Close the rear of a 10 mm air cylinder in a small gripper, and hold the soft stop on which the piston comes to rest. Datum: the housing's rear face, distances forward.
- Housing bore: 11 mm to a depth of 3 mm, then 10 H7 with a tapered lead-in.
- The first 1 mm must stay free for the machine's locating spigot.
- A circlip, 11 x 1 mm, lies from 1 to 2 mm and takes the thrust.
- Sealing ring: an O-ring, 8 x 1 mm.
- Soft stop: a ring 6.4 mm in diameter and 2.1 mm high, with a 6.7 mm bead, 0.6 mm high, at its foot. Its top must stand at 6.6 mm, where the piston rests, and it must not come loose.
- Air enters the cylinder from 7 mm onward and needs a gap behind the piston.
- Proof pressure: 1.05 MPa, or 82 N.
- 4,000 a year; the technician must be able to take it out.

The cover is a stepped plug, turned from aluminium 6061-T6 and anodised. It reaches from 2 to 6 mm, so 0.6 mm stays open for air behind the resting piston.

A flange of 10.95 mm, 0.8 mm thick, backs onto the circlip. The spigot, 9.95 mm, carries the O-ring into the 10 mm bore. Sealing there and not in the 11 mm mouth keeps the ring clear of the circlip's groove as it goes in. The O-ring's groove is 8.5 mm in diameter and 1.3 mm wide. It leaves 0.75 mm for the 1 mm cord, a squeeze of about a quarter.

The stop's pocket is 6.2 mm wide and 1.5 mm deep, so it grips the 6.4 mm ring and puts its top at 6.6 mm. At the floor an undercut of 6.8 mm, 0.8 mm high, takes the bead and locks it in. Between undercut and O-ring groove 0.85 mm of wall remains.

The model, in build123d:

```python
"""Rear cover. Heights count forward from its own rear face, which lies 2 mm forward of the housing's."""

from build123d import *

BORE = 10  # H7
COVER_BORE = 11
SLIP = 0.05  # clearance of parts that are pushed together
BREAK, LEAD = 0.2, 0.3  # edge break and lead-in of the inner pieces
COVER_L, COVER_FLANGE_T = 4, 0.8
ORING_CORD = 1
ORING_GROOVE_D, ORING_GROOVE_W, ORING_GROOVE_AT = 8.5, 1.3, 1.9  # 23% squeeze on the stretched ring
BUMPER_D = 6.2
BUMPER_POCKET = 1.5
UNDERCUT_D, UNDERCUT_W = 6.8, 0.8
UP = (Align.CENTER, Align.CENTER, Align.MIN)


def circles(part, d, *heights):
    """The round edges of that diameter at those heights."""
    return part.edges().filter_by(GeomType.CIRCLE).filter_by(lambda e: abs(2 * e.radius - d) < 1e-4 and any(abs(e.arc_center.Z - z) < 1e-4 for z in heights))


with BuildPart() as cover:
    Cylinder((COVER_BORE - SLIP) / 2, COVER_FLANGE_T, align=UP)
    Cylinder((BORE - SLIP) / 2, COVER_L, align=UP)
    chamfer(circles(cover, BORE - SLIP, COVER_L), LEAD)
    with BuildSketch(Plane.XZ):
        with Locations((ORING_GROOVE_D / 2, ORING_GROOVE_AT)):
            Rectangle(ORING_CORD, ORING_GROOVE_W, align=Align.MIN)
    revolve(axis=Axis.Z, mode=Mode.SUBTRACT)
    with Locations((0, 0, COVER_L)):
        Hole(BUMPER_D / 2, BUMPER_POCKET)
    with Locations((0, 0, COVER_L - BUMPER_POCKET)):
        Cylinder(UNDERCUT_D / 2, UNDERCUT_W, align=UP, mode=Mode.SUBTRACT)
    chamfer(circles(cover, BUMPER_D, COVER_L), BREAK)

result = cover.part
```
